Design the upper half of a data plug's metal housing, 200,000 a year. With y from the tip and z from the underside, it meets the lower half at z 5.4. The cage takes 18.35 x 8.5 to y 52.4, stops the plug at y 4.2 on a step at least 1.2 deep, and catches both sides at y 33.8. A heat sink rests on top. Inside, the board's top is at z 3.25. A 2.8 W chip's top is at z 4.45, centred at y 16.5, under a 7 mm square pad, 1.0 thick and squeezed to 0.8. A fibre ferrule ends at y 45.3, z 4.95, and must not back off. M1.6 x 6 screws rise at x ±6, y 26 and 68, heads at z 0.1. Return springs, 1.8 across, lie at x ±7.4, z 6.5, ending at y 64. They push forward on the lugs of a release slider of 0.5 sheet, which slides 2.5 back. Its arms run along both sides up to z 6.75, with ears up to z 7.45 at y 34.4 to 36.8, and its bridge crosses above the rear at z 11, y 65.2 to 72. The cable's anchor is centred on the seam, with a head 7 wide and 5.6 high at y 62.5 to 64.1; the boot's collar, 7 across, lies at y 69.2 to 70.7. A 0.8 mm conductive gasket runs along each side of the seam. Both halves share a 90 N cable pull.

The chip's heat has to cross to the top face, so the shell is a zinc die casting with a solid pedestal reaching down to z 5.25. That leaves 0.8 for the pad. The top is flat at z 8.5 from just behind the stop to y 58, then rises toward the rear. The stop's step is 1.4 deep.

Screws come from below, so four 3.3 mm spigots reach down to z 2.45 and are drilled and tapped after casting. The screw tips end at z 6.1, which gives 3.65 mm of thread. Eight small studs crush on the board and clamp it. A 1.0 mm board varies by about ±0.1, so studs that overlapped it by only 0.04 would leave a thin one 0.06 loose. These are 0.34 long and reach down to z 3.11, which still grips the thinnest board by 0.04. The tongues that carry them end at z 3.45, 0.1 above the thickest board, so the crushed metal has room. The board needs to be free of tracks under the studs.

A post stands 0.15 behind the ferrule, so it can't leave its seat. The springs lie in pockets open toward the seam and bear on the pockets' rear ends. The latch shoulders are square for about 0.7 mm, with a 0.5 chamfer outside. Nickel over copper finishes the part. The front also has a keying slot and two small windows.

CAD program (CadQuery, mm):

```python
"""Top shell."""

import math

import cadquery as cq

width, height, length = 18.35, 8.5, 72  # SFF-8661
stop_y, stop_z, latch_y = 4.2, 7.1, 33.8  # SFF-8661 forward stop and latch shoulders
shoulder_lead = 0.5  # chamfer that lets a lifted cage flap pass
wall_y = 7.4
ramp_y, hump_y, step_y, hump_z = 58, 62, 64.9, 11.5
key_x, key_y = 7.4, 22
window, window_x, window_y = 1.8, 6.3, 3.2
corner, edge = 0.6, 0.3
skin_draft, core_draft = 0.6, 1.5
side = width / 2
seam = 5.4
ceiling = 7.6
room_x, rear_x, room_y, bulkhead, card_gap = 5.2, 4.2, 61, 1, 0.25
screw_x, screw_ys, boss, spigot = 6, (26, 68), 4.6, 3.3
screw_d = 1.6
tap_drill, tap_depth, drill_depth = 1.25, 4.25, 4.85
screws = [(s * screw_x, y) for y in screw_ys for s in (-1, 1)]
sheet = 0.5
bend_r = 0.5
play = 0.1
running = 0.2
bridge_y = 65.2
arm_z = height / 2
arm_h = 5
dip = 0.85
recess_x = 8.4
pocket_x = 7.7
dip_y = 40.5
bridge_gap = 0.45
ear, ear_y, lip_x = 0.7, 36.8, 8.45  # the ears run behind lips of both shells, and keep the arms in
arm_z1 = arm_z + arm_h / 2
spring_d = 1.8
spring_fitted = 9.5
spring_x, spring_y, spring_z = 7.4, 54.5, arm_z1 - sheet / 2
lug_y = 52.5
card_w = 16.4
card_t = 1
card_z = 2.25
tail_w = 11.6
card_end = 50
card_top = card_z + card_t
tap_z = card_z + running  # the front spigots reach into the card's notches
spigot_l = seam - tap_z
ledge_x, stud, crush = 7.4, 0.5, 0.14  # a card 0.1 thinner is still gripped by 0.04
studs = [(s * x, y) for x, ys in ((ledge_x + 0.4, (9.5, 22.5)), (room_x + 0.35, (31, 39))) for y in ys for s in (-1, 1)]
retimer_h = 1.2
retimer_y = 16.5
optic_z = card_top + 1.7
ferrule_y = 37.3
ferrule_l = 8
pad = 7
pad_fitted = 0.8
head_y = 62.5
head_w = 7
head_h = 5.6
head_l = 1.6
neck_d = 4
barrel_y = 65.8
collar_d = 7
throat_y = 70.8
throat_d = 5.8
groove_w = 1
groove = 0.6
gasket_x, gasket_y = tail_w / 2 + play + groove_w / 2, head_y + head_l / 2
up = cq.Plane((0, 0, seam), (1, 0, 0), (0, 0, 1))
down = cq.Plane((0, 0, seam), (-1, 0, 0), (0, 0, -1))
down_from_ceiling = cq.Plane((0, 0, ceiling), (-1, 0, 0), (0, 0, -1))


def both_sides(half):
    """A whole outline from its right half."""
    return [*half, *[(-x, *rest) for x, *rest in reversed(half)]]


def rounded(plane, points, radius=0):
    """A closed outline through points (x, y) or (x, y, corner radius)."""
    outline = cq.Workplane(plane)
    for i, p in enumerate(points):
        r = (*p, radius)[2]
        at = cq.Vector(*p[:2])
        back = (cq.Vector(*points[i - 1][:2]) - at).normalized()
        ahead = (cq.Vector(*points[(i + 1) % len(points)][:2]) - at).normalized()
        half = back.getAngle(ahead) / 2
        start = at + back * (r / math.tan(half))
        outline = outline.lineTo(start.x, start.y) if i else outline.moveTo(start.x, start.y)
        if r:
            middle = at + (back + ahead).normalized() * (r / math.sin(half) - r)
            end = at + ahead * (r / math.tan(half))
            outline = outline.threePointArc((middle.x, middle.y), (end.x, end.y))
    return outline.close()


def sink(body, plane, outline, depth, pair=False, radius=0, angle=core_draft, corners=0.5):
    """Sinks a drafted pocket into the body, or a pair of them, left and right."""
    pocket = rounded(plane, outline, corners).extrude(depth, taper=angle)
    if radius:
        pocket = pocket.faces(">Z").edges().fillet(radius)
    body = body.cut(pocket)
    if pair:
        body = body.cut(pocket.mirror("YZ"))
    return body


def box(x0, x1, y0, y1):
    return [(x0, y0), (x1, y0), (x1, y1), (x0, y1)]


def hollow_shell(body, plane, front_x, depth, travel, recess_depth):
    """What both shells have: the room, the arms' recesses with the latch shoulders and the ears' grooves, and the cable's seat."""
    y0, y1, neck_x = screw_ys[0] - boss / 2, screw_ys[0] + boss / 2, screw_x - boss / 2
    body = sink(body, plane, both_sides([(front_x, wall_y + bulkhead), (front_x, y0), (neck_x, y0), (neck_x, y1), (room_x, y1),
                                         (room_x, card_end - 1), (rear_x, card_end), (rear_x, room_y)]), depth, radius=edge)
    body = sink(body, plane, [(pocket_x, latch_y, 0.2), (side - shoulder_lead, latch_y, 0.1), (side + 2, latch_y - shoulder_lead - 2),
                              (side + 2, length + 2), (recess_x, length + 2), (recess_x, dip_y + travel + dip),
                              (pocket_x, dip_y + travel)], recess_depth, pair=True, angle=skin_draft)
    body = sink(body, plane, box(pocket_x, lip_x, latch_y + 0.3, ear_y + travel), recess_depth + ear,
                pair=True, angle=skin_draft, corners=running)
    body = sink(body, plane, box(-head_w / 2 - 0.15, head_w / 2 + 0.15, head_y - play, head_y + head_l + play), head_h / 2 + play)
    neck, chamber, throat = neck_d / 2 + 0.05, collar_d / 2 + play, throat_d / 2
    seat = [(0, room_y - 1), (neck, room_y - 1), (neck, barrel_y - play), (chamber, barrel_y), (chamber, throat_y - play),
            (throat, throat_y), (throat, length + 1), (0, length + 1)]
    return body.cut(cq.Workplane(up).polyline(seat).close().revolve(360, (0, 0, 0), (0, 1, 0)))


shell = rounded(up, both_sides([(side, 0, corner), (side, step_y)])).extrude(hump_z - seam, taper=skin_draft)

# forward stop with its lead-in, face for the heat sink, ramp
shell = shell.cut(
    cq.Workplane("YZ")
    .polyline([(-1, stop_z), (stop_y, stop_z), (stop_y, height - 0.3), (stop_y + 0.6, height), (ramp_y, height),
               (hump_y, hump_z), (hump_y, hump_z + 1), (-1, hump_z + 1)])
    .close()
    .extrude(width, both=True)
)
shell = (
    shell.faces("<X or >X")
    .edges()
    .filter(lambda e: e.Center().z > height - 0.2 and e.Center().y < step_y - 1 and e.Length() > 2)
    .fillet(edge)
)

# the rear, clear under the slider's bridge: only the arms bear
rear = (
    rounded(up, box(-recess_x + 0.05, recess_x - 0.05, step_y - 1, length))
    .extrude(hump_z - sheet - bridge_gap - seam, taper=skin_draft)
    .faces(">Z").edges("|Y").fillet(bend_r)
)
shell = shell.union(rear)

# keying slot
shell = shell.cut(
    rounded(cq.Plane((0, 0, stop_z), (1, 0, 0), (0, 0, 1)), box(-side - 1, -key_x, 1, key_y), corner).extrude(height)
)
shell = shell.cut(
    cq.Workplane(up)
    .pushPoints([(-window_x, window_y), (window_x, window_y)])
    .rect(window, window)
    .extrude(stop_z - seam)
    .edges("|Z").fillet(edge)
)

# inside
shell = hollow_shell(shell, up, key_x - 0.8, ceiling - seam, length - bridge_y + 0.5, arm_z1 + running - seam)
x, y = spring_x - spring_d / 2 - play, spring_y + spring_fitted + 0.02  # the springs' pockets, whose front ends stop the lugs
shell = sink(shell, up, [(x, lug_y, running), (lip_x, lug_y, 0), (lip_x, y, 0), (x, y, running)],
             spring_z + spring_d / 2 + 0.15 - seam, pair=True, angle=skin_draft)

# the gaskets' grooves
half_w = groove_w / 2
miter = half_w * math.tan(math.pi / 8)
inner_r, outer_r = groove_w / 2, groove_w * 1.5
gasket_rear_x, gasket_end_x = rear_x + 1.1, head_w / 2 - 0.15
gasket_groove = rounded(up, [
    (gasket_x + half_w, 29.2 - running),
    (gasket_x + half_w, card_end + 0.5 + miter, outer_r),
    (gasket_rear_x + half_w, card_end + 1.6 + miter, inner_r),
    (gasket_rear_x + half_w, gasket_y + half_w, outer_r),
    (gasket_end_x, gasket_y + half_w),
    (gasket_end_x, gasket_y - half_w),
    (gasket_rear_x - half_w, gasket_y - half_w, inner_r),
    (gasket_rear_x - half_w, card_end + 1.6 - miter, outer_r),
    (gasket_x - half_w, card_end + 0.5 - miter, inner_r),
    (gasket_x - half_w, 29.2 - running),
]).extrude(groove)
shell = shell.cut(gasket_groove).cut(gasket_groove.mirror("YZ"))

# the retimer's pedestal
pad_side = pad / 2 + 0.2
shell = shell.union(
    rounded(down_from_ceiling, box(-pad_side, pad_side, retimer_y - pad_side, retimer_y + pad_side), corner)
    .extrude(ceiling - card_top - retimer_h - pad_fitted, taper=core_draft)
)
shell = shell.edges(
    cq.selectors.BoxSelector(
        (-pad_side - 0.1, retimer_y - pad_side - 0.1, ceiling - 0.1),
        (pad_side + 0.1, retimer_y + pad_side + 0.1, ceiling + 0.1),
        boundingbox=True,
    )
).fillet(edge)

stop = ferrule_y + ferrule_l + 0.15  # a post between the clip's legs keeps the ferrule on its pins
shell = shell.union(
    rounded(down_from_ceiling, box(-1.4, 1.4, stop, stop + 1.2), edge).extrude(ceiling - optic_z - 0.7, taper=core_draft)
)
shell = shell.union(
    rounded(down, box(-card_w / 2 + running, card_w / 2 - running, wall_y, wall_y + bulkhead - play), edge)
    .extrude(seam - card_top - card_gap, taper=core_draft)
)

# tongues lap the seam, clear of a card 0.1 thicker, and their studs crush on the card, over the bottom shell's ledges
for outline in (box(ledge_x, card_w / 2 + play, wall_y + edge, screw_ys[0] - boss / 2),
                box(room_x, tail_w / 2 + play, screw_ys[0] + boss / 2 + 1, card_end - 1.5)):
    tongue = rounded(down, outline, running).extrude(seam - card_top - running, taper=core_draft)
    shell = shell.union(tongue).union(tongue.mirror("YZ"))
stud_cone = cq.Solid.makeCone(stud / 2, stud / 4, running + crush)
shell = shell.union(
    cq.Workplane(down)
    .workplane(offset=seam - card_top - running)
    .pushPoints(studs)
    .eachpoint(lambda loc: stud_cone.moved(loc), True)
)

# the spigots end clear of the bottom shell, so that the screws shut the seam
spigot_cone = cq.Solid.makeCone(spigot / 2, spigot / 2 - 0.07, spigot_l)
shell = shell.union(
    cq.Workplane(down).pushPoints(screws).eachpoint(lambda loc: spigot_cone.moved(loc), True)
)
shell = shell.faces("<Z").edges().chamfer(running)

# tapped holes with their drill points
tapped_hole = (
    cq.Workplane("XZ")
    .polyline([(0, 0), (screw_d / 2, 0), (screw_d / 2, tap_depth), (tap_drill / 2, tap_depth),
               (tap_drill / 2, drill_depth), (0, drill_depth + 0.3 * tap_drill)])
    .close()
    .revolve(360, (0, 0, 0), (0, 1, 0))
    .val()
)
shell = shell.cut(
    cq.Workplane("XY", origin=(0, 0, tap_z))
    .pushPoints(screws)
    .eachpoint(lambda loc: tapped_hole.moved(loc), True)
)

result = shell
```
